Each propeller of a small indoor quadcopter needs a guard around its tips. Heights are from the motor's underside, radii from its axis.
- The guard is clamped between a flat arm, 2.5 mm thick, and the motor, by four M2 x 7 screws on a 9 mm circle. Their heads seat under the arm. The motor's threads are 2.6 mm deep, and its coils begin at 3.15 mm.
- The motor's shaft end and clip, 3.2 mm across, reach 1.8 mm below its underside.
- The propeller is 50.8 mm across. Its outer blades sweep heights of 10 to 13 mm, with the tips' middle at 11.1 mm.
- A deck edge passes at radius 29.8 mm, and a battery lies above 13.6 mm.
- Motor leads leave toward the aircraft's centre, where a sliding cover comes within 7.4 mm of the axis.
- A 15 N sideways bump must not push the guard into the blades, even in damp air.
- 16,000 a year, as light as possible.

Stiffness for little mass points to a thin ring on three spokes, moulded in nylon with 30% glass. Unfilled nylon would bend much further under the 15 N bump.

The ring's bore radius is 27.7 mm at the height of the tips, which leaves 2.3 mm to the blades. Its rim flares to 29.4 mm, inside the deck's edge, and ends 0.8 mm below the battery. The wall is about 1.3 mm, thinning to 0.9 mm at the rim.

The hub is 2 mm thick. With the 2.5 mm arm that lets the screws enter the motor by 2.5 mm and stop 0.65 mm short of its coils. A 4.2 mm hole clears the shaft's clip.

One spoke points outward and the others lie 120 degrees away, so the leads' side stays free. The spokes are about 3.4 mm wide, with 1.5 mm radii at the hub and flares at the ring. Everything opens along the motor's axis, so the mould needs no slides. Damp nylon is softer, so the bump needs a test in that state.

CAD program (CadQuery, mm):

```python
"""Ring guard, drawn from its seat on the arm, 2 mm below the motor's underside; +x points outward along the arm.
Glass-filled, so that a bump does not bend it into the blades."""

import math
import cadquery as cq

M2_CLEAR = 2.2
SHAFT_CLEAR_D = 4.2
GUARD_HUB_D, GUARD_HUB_T = 14.4, 2
RING_FOOT, RING_KNEE, RING_TOP = 8.6, 13.1, 14.8
RING_BORE_R, RING_FOOT_R, RING_MOUTH_R, RING_RIM_R = 27.7, 28.9, 28.5, 29.4
SPOKE_W, SPOKE_BEND_R, SPOKE_FLARE, SPOKE_ROOT_R = 3.4, 11, 3, 1.5
DIMPLE_D, DIMPLE_DEPTH, DIMPLE_H = 1.2, 0.3, 2  # in the ring's outer wall, over the outer spoke
MOTOR_PCD = 9


def polar(radius, angle, origin=(0, 0)):
    return origin[0] + radius * math.cos(math.radians(angle)), origin[1] + radius * math.sin(math.radians(angle))


def rounded(corners):
    """A face inside corners (x, y, radius)."""
    points = [(x, y) for x, y, _ in corners]
    sketch = cq.Sketch().polygon([*points, points[0]])
    for x, y, r in corners:
        if r:
            sketch = sketch.reset().vertices(cq.selectors.NearestToPointSelector((x, y, 0))).fillet(r)
    return sketch.reset()


def both_sides(half):
    """The corners of a symmetric outline, from those at +x."""
    return [*half, *[(-x, y, r) for x, y, r in reversed(half) if x]]


MOTOR_HOLES = [polar(MOTOR_PCD / 2, 45 + 90 * k) for k in range(4)]

# The bowl that the spokes lie in, from the hub's side to the ring's foot
bowl = (
    cq.Workplane("XZ")
    .moveTo(SPOKE_BEND_R, 0)
    .lineTo(3, 0)
    .lineTo(3, GUARD_HUB_T)
    .lineTo(SPOKE_BEND_R, GUARD_HUB_T)
    .spline([(18.6, 2.5), (23.5, 4), (26.5, 6.2), (RING_BORE_R - 0.1, RING_FOOT)],
            tangents=[(1, 0), (0.1, 1)], includeCurrent=True)
    .lineTo(RING_FOOT_R, RING_FOOT)
    .moveTo(SPOKE_BEND_R, 0)
    .spline([(18.8, 0.7), (24, 2.5), (27.6, 5.4), (RING_FOOT_R, RING_FOOT)],
            tangents=[(1, 0), (0.1, 1)], includeCurrent=True)
    .wire()
    .revolve(360, (0, 0, 0), (0, 1, 0))
)

half = SPOKE_W / 2
spoke = (
    cq.Workplane("YZ")
    .placeSketch(rounded(both_sides([(half - 0.1, -1, 0), (half + 0.1, RING_FOOT - 0.5, SPOKE_FLARE),
                                     (half + 5.5, RING_FOOT + 0.3, 0), (half + 5.5, RING_TOP, 0)])))
    .extrude(RING_RIM_R + 1)
)
spokes = spoke
for k in (1, 2):
    spokes = spokes.union(spoke.rotate((0, 0, 0), (0, 0, 1), 120 * k))

ring = (
    cq.Workplane("XZ")
    .placeSketch(rounded([(RING_BORE_R - 0.1, RING_FOOT, 0), (RING_FOOT_R, RING_FOOT, 0),
                          (RING_FOOT_R + 0.1, RING_KNEE - 0.6, 6), (RING_RIM_R, RING_TOP, 0),
                          (RING_MOUTH_R, RING_TOP, 0), (RING_BORE_R, RING_KNEE, 3)]))
    .revolve(360, (0, 0, 0), (0, 1, 0))
)
hub = cq.Workplane(obj=cq.Solid.makeCone(GUARD_HUB_D / 2 - 0.05, GUARD_HUB_D / 2, GUARD_HUB_T))


def at_root(edge):
    center = edge.Center()
    return abs(center.z - GUARD_HUB_T / 2) < 0.1 and abs(math.hypot(center.x, center.y) - GUARD_HUB_D / 2) < 0.1


guard = bowl.intersect(spokes).union(ring).union(hub)
guard = guard.edges().filter(at_root).fillet(SPOKE_ROOT_R)

dimple = (
    cq.Workplane("XY", origin=(RING_FOOT_R - DIMPLE_DEPTH + DIMPLE_D / 2, 0, RING_FOOT + DIMPLE_H))
    .circle(DIMPLE_D / 2)
    .extrude(-RING_FOOT)
)
guard = (
    guard.cut(dimple)
    .copyWorkplane(cq.Workplane("XY", origin=(0, 0, GUARD_HUB_T)))
    .pushPoints([(0, 0)])
    .hole(SHAFT_CLEAR_D)
    .pushPoints(MOTOR_HOLES)
    .hole(M2_CLEAR)
)

result = guard
```
